- Holds down the two ceramic terminal posts of a flat heater, so that a pull on a lead does not reach the heating ribbon.
- Datum: the heater's centreline, at the terminals, 12 mm from the heater's end.
- Posts: 14 mm diameter, at ±12 mm across. Each has a collar 20 mm wide and 12 mm high standing on the heater, with a 0.5 mm chamfer round its top.
- Two stainless clamping channels run along the heater, from 22.5 to 42.5 mm either side of the centreline. Their upright edges are also 12 mm high, and the part is fixed to them.
- Nothing may stand out past the heater's end.
- About 300 °C, under insulation.
- Quantity: 7,500 a year.

Collars and channel edges are the same height, so a flat plate can rest on all of them. No folds are needed. I cut it by laser from 1 mm stainless 304, which welds to the channels and keeps a little over half of its yield strength at 300 °C.

The plate is 85 mm long, so it reaches the outer edges of both channels and is held by all four uprights. It is 24 mm wide, centred on the posts, and so ends level with the heater.

Two 14.6 mm holes pass the posts with 0.3 mm all round, because ceramic should not be squeezed sideways. They leave a 2.2 mm ring of each collar's flat top under the metal, inside its chamfer, which takes an upward pull. Between the holes 9.4 mm of plate remains.

Tumbling takes off the sharp edges, for the hands that fit it; the leads leave from the tops of the posts, well above the plate.

The model, in build123d:

```python
"""Pole bridge. Welded across a heater's two clamping channels, over the collars of its posts.

x runs along the heater from its middle, so the datum at the terminals is x = 188, y = 0. The plate's underside, on the collars, is z = 0.
"""

import math
from build123d import *

STUD_ACROSS = 32.5
LEAD_AT = 188
POLE_PITCH = 24
POST_D = 14
BRACE_W = 20
BRACE_T = 1
BRIDGE_W = 24
UP = (Align.CENTER, Align.CENTER, Align.MIN)


def bores(diameter, points, span, plane=Plane.XY, mode=Mode.SUBTRACT):
    """Round holes, or bosses, at points of a plane, between two heights over it."""
    with Locations(*[plane.location * Pos(u, v, min(span)) for u, v in points]):
        Cylinder(diameter / 2, abs(span[1] - span[0]), align=UP, mode=mode)


def slab(width, height, radius, span, points=((0, 0),), plane=Plane.XY, mode=Mode.ADD, taper=0):
    """Rectangles with round corners at points of a plane, from the first height over it to the second."""
    with BuildSketch(plane.offset(span[0])) as shape:
        with Locations(*points):
            RectangleRounded(width, height, radius) if radius else Rectangle(width, height)
    extrude(shape.sketch, amount=abs(span[1] - span[0]), dir=plane.z_dir * math.copysign(1, span[1] - span[0]), taper=taper, mode=mode)


POLES = [(LEAD_AT, s * POLE_PITCH / 2) for s in (-1, 1)]

with BuildPart() as part:
    slab(BRIDGE_W, 2 * STUD_ACROSS + BRACE_W, 2, (0, BRACE_T), [(LEAD_AT, 0)])
    bores(POST_D + 0.6, POLES, (0, BRACE_T))

result = part.part
```
